A bomb-disposal robot looks out through openings in its 3 mm hull wall, each 36 x 22 mm with a sealed camera or lamp pressed against the inside. We need the outside piece that spreads the screws' clamping force and guards the lens from knocks. From the opening's centre, six M3 threads in the unit lie at 25 mm to either side, at heights -10, 0 and +10 mm, with clearance holes in the wall. The unit's nose is 35 x 21 mm and ends 0.2 mm below the wall's outer face. Its lenses stand 1.3 mm proud of that face, within 28 x 15 mm. The next opening's centre is 68 mm to the side and a door's edge lies 17 mm below. It meets rain, mud and branches; 1,200 are needed a year.

The piece has to clamp, and stand higher than the lenses. A flat frame does both, so it is laser-cut from 3.04 mm 5052-H32 sheet with no bend or machining.

At that thickness the lenses lie 1.7 mm below its outer face, and a branch slides over them. The window is 34 x 20 mm. It clears the 28 x 15 mm lens area by at least 2.5 mm and laps the edge of the nose by 0.5 mm all round, which hides the gap in the wall.

The outline is 66 x 32 mm. That leaves 2 mm between neighbouring frames, 1 mm to the door, and 4.3 mm of metal outside the outer holes. Six 3.4 mm holes take the M3 screws. The corners are rounded to 4 mm, so they don't catch.

CAD program (build123d, mm):

```python
"""Bezel."""

from functools import cache
from math import acos, sin, tan
from build123d import *

CLEAR = {2: 2.4, 2.5: 2.9, 3: 3.4, 4: 4.5, 5: 5.5, 6: 6.6, 8: 9.0}
SHEET = 3.04
UNDER = (Align.CENTER, Align.CENTER, Align.MAX)
SIDES = (-1, 1)
BEZEL_W = 66
BEZEL_H = 32
BEZEL_HOLES = [(s * 25, v) for s in SIDES for v in (-10, 0, 10)]


def plan(z):
    """Sketch plane with (x, y); it extrudes toward +z."""
    return Plane.XY.offset(z)


def oblong(u0, u1, v0, v1, r=0):
    return [(u0, v0, r), (u1, v0, r), (u1, v1, r), (u0, v1, r)]


def path_of(points, closed=True):
    """Edges through corners (u, v), (u, v, radius) or (u, v, -chamfer)."""
    spots, runs = [Vector(p[0], p[1]) for p in points], []
    for k, p in enumerate(points):
        here, size = spots[k], p[2] if len(p) > 2 else 0
        if not size:
            runs.append((here, None, here))
            continue
        back, on = (spots[k - 1] - here).normalized(), (spots[(k + 1) % len(spots)] - here).normalized()
        half = acos(back.dot(on)) / 2
        leg = size / tan(half) if size > 0 else -size
        crest = here + (back + on).normalized() * (size / sin(half) - size) if size > 0 else None
        runs.append((here + back * leg, crest, here + on * leg))
    edges = []
    for k, (a, crest, b) in enumerate(runs):
        if (a - b).length > 1e-6:
            edges.append(Edge.make_line(a, b) if crest is None else Edge.make_three_point_arc(a, crest, b))
        if (closed or k + 1 < len(runs)) and (b - runs[(k + 1) % len(runs)][0]).length > 1e-6:
            edges.append(Edge.make_line(b, runs[(k + 1) % len(runs)][0]))
    return edges


def outline(points):
    face = Face(Wire(path_of(points)))
    return face if face.normal_at().Z > 0 else -face


def pad(plane, points, amount, mode=Mode.ADD, taper=0):
    extrude(plane * outline(points), amount, taper=taper, mode=mode)


def block(x0, x1, y0, y1, z0, z1, r=0, mode=Mode.ADD):
    pad(plan(z0), oblong(x0, x1, y0, y1, r), z1 - z0, mode)


def drill(places, d, depth):
    with Locations(*places):
        Cylinder(d / 2, depth, align=UNDER, mode=Mode.SUBTRACT)


@cache
def make_bezel():
    with BuildPart() as bezel:
        block(-BEZEL_W / 2, BEZEL_W / 2, -BEZEL_H / 2, BEZEL_H / 2, 0, SHEET, 4)
        block(-17, 17, -10, 10, 0, SHEET, 2, Mode.SUBTRACT)
        drill([Pos(u, v, SHEET) for u, v in BEZEL_HOLES], CLEAR[3], SHEET)
    return bezel.part


result = make_bezel()
```
